On the shaft of a small brushed motor, this gear drives a quadcopter's rotor at up to 31,000 rpm with 5.5 mN m, in dry air and without a housing of its own. Its partner is an acetal gear of 60 teeth, module 0.4, 20° pressure angle and profile shift -0.35, with its axis 14.2 mm away and its teeth between 3.7 and 6.7 mm above the motor's face, from where end play lets them rise by 0.25 mm. The motor shaft is 2 mm thick, ends 7.4 mm above that face and carries a 2.04 mm knurl on its last 4 mm, and a fixed plate fills the first 1.2 mm; 200,000 a year are wanted.

The centre distance settles the tooth count: 2 × 14.2 / 0.4 - 60 = 11. Eleven plain teeth would be undercut, so the profile is shifted by +0.35, which removes all but a trace and matches the partner's -0.35. The tip circle is then 5.48 mm and the root 3.68. Teeth are 0.05 mm thin for backlash.

Free-cutting brass C360 is turned and reamed quickly, then hobbed on its bore so that teeth and bore run true. At 31,000 rpm that matters more than strength. The tooth force is 5.5 / 2.2 = 2.5 N, about 7 MPa at the root with a form factor of 0.3.

It is 4.2 mm wide and sits flush with the shaft's end. That overlaps the gear by 0.5 mm below and 0.7 above, more than the end play. The 2.00 mm bore grips the knurl by 0.04, leaves 0.84 mm under the teeth, and has a 0.2 mm lead-in.

CAD program (build123d, mm):

```python
"""Pinion. z = 0 is its end toward the motor, 3.2 above the motor's face; the bore's lead-in is at this end."""

import math
from build123d import *

DRAFT = 0.6
MODULE = 0.4
PINION_TEETH = 11
SHIFT = 0.35
BACKLASH = 0.05
MOTOR_SHAFT_D = 2
PINION_W = 4.2


def polygon(corners, radius=0):
    with BuildSketch() as sketch:
        Polygon(*corners, align=None)
        if radius:
            fillet(sketch.vertices(), radius)
    face = sketch.face()
    return face if face.normal_at().Z > 0 else -face


def pin(d, root, tip, draft=DRAFT, lead=0):
    """A boss, or the core pin of a hole: d at its tip, widening toward its root. lead chamfers the tip; a negative one flares the root."""
    r, way = d / 2, math.copysign(1, tip - root)
    wide = r + abs(tip - root) * math.tan(math.radians(draft))
    foot = [(wide - lead, root), (wide, root - way * lead)] if lead < 0 else [(wide, root)]
    head = [(r, tip - way * lead), (r - lead, tip)] if lead > 0 else [(r, tip)]
    return turned([(0, root), *foot, *head, (0, tip)])


def turned(profile):
    """A solid of revolution about z from (radius, z) corners."""
    return Solid.revolve(Plane.XZ * polygon(profile), 360, Axis.Z)


def teeth(count, shift):
    """The outline of a 20 degree involute spur gear, one tooth on +x."""
    pitch, pressure = MODULE * count / 2, math.radians(20)
    base, tip, root = pitch * math.cos(pressure), pitch + MODULE * (1 + shift), pitch + MODULE * (shift - 1.25)
    half = (MODULE * (math.pi / 2 + 2 * shift * math.tan(pressure)) - BACKLASH) / (2 * pitch) + math.tan(pressure) - pressure
    low = max(base, root)

    def flank(k, side, r):
        roll = math.acos(min(base / r, 1))
        angle = 2 * math.pi * k / count + side * (half - math.tan(roll) + roll)
        return r * math.cos(angle), r * math.sin(angle)

    with BuildSketch() as sketch:
        with BuildLine():
            for k in range(count):
                for side in (-1, 1):
                    Spline(*[flank(k, side, low + (tip - low) * f) for f in (0, 0.2, 0.55, 1)])
                    if root < low:
                        Line(flank(k, side, root), flank(k, side, low))
                Line(flank(k, -1, tip), flank(k, 1, tip))
                Line(flank(k, 1, root), flank(k + 1, -1, root))
        make_face()
    return sketch.face()


with BuildPart() as pinion:
    extrude(teeth(PINION_TEETH, SHIFT), amount=PINION_W, dir=(0, 0, 1))
    add(pin(MOTOR_SHAFT_D, 0, PINION_W, 0, -0.2), mode=Mode.SUBTRACT)

result = pinion.part
```
